The front bumper of a 28 kg robotic mower touches walls, furniture and shins at up to 0.8 m/s, and needs a soft, visible band where contact comes first. The bumper's face runs from 56 to 83 mm above the ground and leans back 0.6 mm over that height. In plan it is flat for 41 mm each side of centre, bends on a 500 mm radius, then runs straight, swept back by 11°, to tight corners that begin 245 mm from centre. The band should sit around 66 mm above the ground, stand no more than 5 mm proud and stay off the corners. It lives outdoors and is hosed down. Yearly need: 3,000.

The band has to give on contact and survive scraping along brick, which suits TPU, coloured red in the material so that scratches don't show a different colour. I mould it to the bumper's plan shape. A straight extrusion bent round the curve would keep pulling at its adhesive.

It is 10 mm high and 490 mm wide, so it ends where the corners begin. The section is a low crown: about 1.3 mm thick at its lower edge, 1.5 mm at its upper edge and 3.3 mm at the crest, which is how far it stands proud. Thin edges give an obstacle less to catch and peel. The mould parts along the crest, so both sloping faces release without slides. The back follows the bumper's lean and gives the adhesive the full height of the band.

The model, in CadQuery:

```python
"""Bumper strip."""

import math
import cadquery as cq

BUMPER = ((390, 90, 500), (358, 252, 8), (338, 252, 8), (338, 150, 30), (322, 112, 15))
BUMPER_FOOT = 56
BUMPER_TOP = 90
STRIP_Z = 66


def whole(half):
    """The outline of which this is the left half, from front to back."""
    return [*half, *((x, -y, r) for x, y, r in reversed(half) if y)]


def oblong(length, width, r, x=0, y=0):
    return [(x + a * length / 2, y + b * width / 2, r) for a, b in ((1, -1), (1, 1), (-1, 1), (-1, -1))]


def outline(corners, inset=0, z=0):
    """A wire through corners (x, y, radius), anticlockwise, moved in by inset."""
    points, bends = [cq.Vector(x, y, z) for x, y, _ in corners], []
    for k, point in enumerate(points):
        back, on = (points[k - 1] - point).normalized(), (points[(k + 1) % len(points)] - point).normalized()
        half, middle, way = math.acos(back.dot(on)) / 2, (back + on).normalized(), math.copysign(1, on.cross(back).z)
        tip = point + middle * (way * inset / math.sin(half))
        r = corners[k][2] and max(corners[k][2] - way * inset, 0.5)
        bends.append((tip + back * (r / math.tan(half)), tip + middle * (r / math.sin(half) - r), tip + on * (r / math.tan(half)), r))
    edges = []
    for k, (start, middle, end, r) in enumerate(bends):
        if r:
            edges.append(cq.Edge.makeThreePointArc(start, middle, end))
        if (bends[(k + 1) % len(bends)][0] - end).Length > 1e-4:
            edges.append(cq.Edge.makeLine(end, bends[(k + 1) % len(bends)][0]))
    return cq.Wire.assembleEdges(edges)


def loft(corners, *levels):
    """A ruled solid through the outline at each (height, inset)."""
    return cq.Workplane(obj=cq.Solid.makeLoft([outline(corners, inset, z) for z, inset in levels], True))


def bumper_form():
    return loft(whole(BUMPER), (BUMPER_FOOT, 0), (BUMPER_TOP - 7, 0.6), (BUMPER_TOP, 6))


result = (
    loft(whole(BUMPER), (STRIP_Z - 5, -1.2), (STRIP_Z - 2, -3), (STRIP_Z, -3.1), (STRIP_Z + 2, -3), (STRIP_Z + 5, -1.2))
    .cut(bumper_form())
    .intersect(loft(oblong(60, 490, 0, 385), (STRIP_Z - 6, 0.3), (STRIP_Z, 0), (STRIP_Z + 6, 0.3)))
)
```
